A submersible carries a heavy arm on one side of its bow, and needs 27 kg, give or take 1 kg, on the other side to float upright. The weight goes on the after face of a steel bulkhead, 10 mm thick, which has two M10 threads 200 mm apart on a level line. From the midpoint of these threads there is room for 175 mm to either side, 120 mm up, and only 39 mm down to the bulkhead's edge. A battery housing starts 155 mm aft of the bulkhead, with its underside 30 mm above the line of the threads, and stays in place when the weight is fitted. The spot is under sea water during dives, and the hoist can double the load. One is needed each year.

Steel is the cheapest mass that fits. A plain block of S355, 320 × 120 × 90 mm, weighs 27 kg, and takes only a saw, a drill and a coat of paint.

It is 320 mm wide, within the 350 mm allowed. Since there is little room below the threads, its centre lies 25 mm above them: it reaches down 35 mm and up 85 mm. At 90 mm deep it stops 65 mm short of the battery housing.

Two 11 mm holes go through the full depth for M10 × 100 screws, which end flush with the bulkhead's far side. The low hole line also helps fitting: a screw's head, 8 mm in radius, passes under the housing's belly with about 20 mm to spare, so the long screws go in from aft with the battery in place. At 2 g they carry 530 N between them, which is little for M10.

The part in build123d (millimetres):

```python
"""Trim weight. The origin is the middle of the face that lies on the bulkhead, 25 mm above the midpoint of the threads; y points up and z aft."""

from math import acos, sin, tan
from build123d import *

CLEAR = {3: 3.4, 4: 4.5, 5: 5.5, 6: 6.6, 8: 9, 10: 11, 12: 13.5, 16: 17.5, 20: 22}  # clearance holes


def corners(points):
    """For each corner (x, y) or (x, y, radius) of a closed outline: the point, or its arc's start, middle and end."""
    out = []
    for before, corner, after in zip(points[-1:] + points[:-1], points, points[1:] + points[:1]):
        at = Vector(corner[:2])
        if len(corner) == 2 or not corner[2]:
            out.append((at,))
            continue
        a, b = (Vector(before[:2]) - at).normalized(), (Vector(after[:2]) - at).normalized()
        half = acos(a.dot(b)) / 2
        leg, crown = corner[2] / tan(half), corner[2] / sin(half) - corner[2]
        out.append((at + a * leg, at + (a + b).normalized() * crown, at + b * leg))
    return out


def outline(points):
    """A face from corners (x, y) or (x, y, radius)."""
    spots, edges = corners(list(points)), []
    for here, after in zip(spots, spots[1:] + spots[:1]):
        if len(here) == 3:
            edges.append(Edge.make_three_point_arc(*here))
        if (after[0] - here[-1]).length > 1e-6:
            edges.append(Edge.make_line(here[-1], after[0]))
    face = Face(Wire(edges))
    return face if face.normal_at().Z > 0 else -face


def pad(plane, sketch, height, mode=Mode.ADD):
    """Feature: extrudes a face, or an outline's corners, from a plane."""
    extrude(plane * (outline(sketch) if isinstance(sketch, list) else sketch), height, dir=plane.z_dir, mode=mode)


def oblong(w, h, r=0, x=0, y=0):
    return outline([(x + i * w / 2, y + j * h / 2, r) for i, j in ((1, 1), (-1, 1), (-1, -1), (1, -1))])


def holes(plane, points, d, depth, lead=0):
    """Feature: holes into the face that the plane lies on, begun lead above it."""
    add([Solid.make_cylinder(d / 2, depth + lead, Plane(plane.from_local_coords((*p, lead)), z_dir=-plane.z_dir)) for p in points], mode=Mode.SUBTRACT)


TRIM_WEIGHT = (320, 120, 90)
TRIM_WEIGHT_SCREWS = [(-100, -25), (100, -25)]

with BuildPart() as weight:
    pad(Plane.XY, oblong(*TRIM_WEIGHT[:2]), TRIM_WEIGHT[2])
    holes(Plane.XY.offset(TRIM_WEIGHT[2]), TRIM_WEIGHT_SCREWS, CLEAR[10], TRIM_WEIGHT[2])

result = weight.part
```
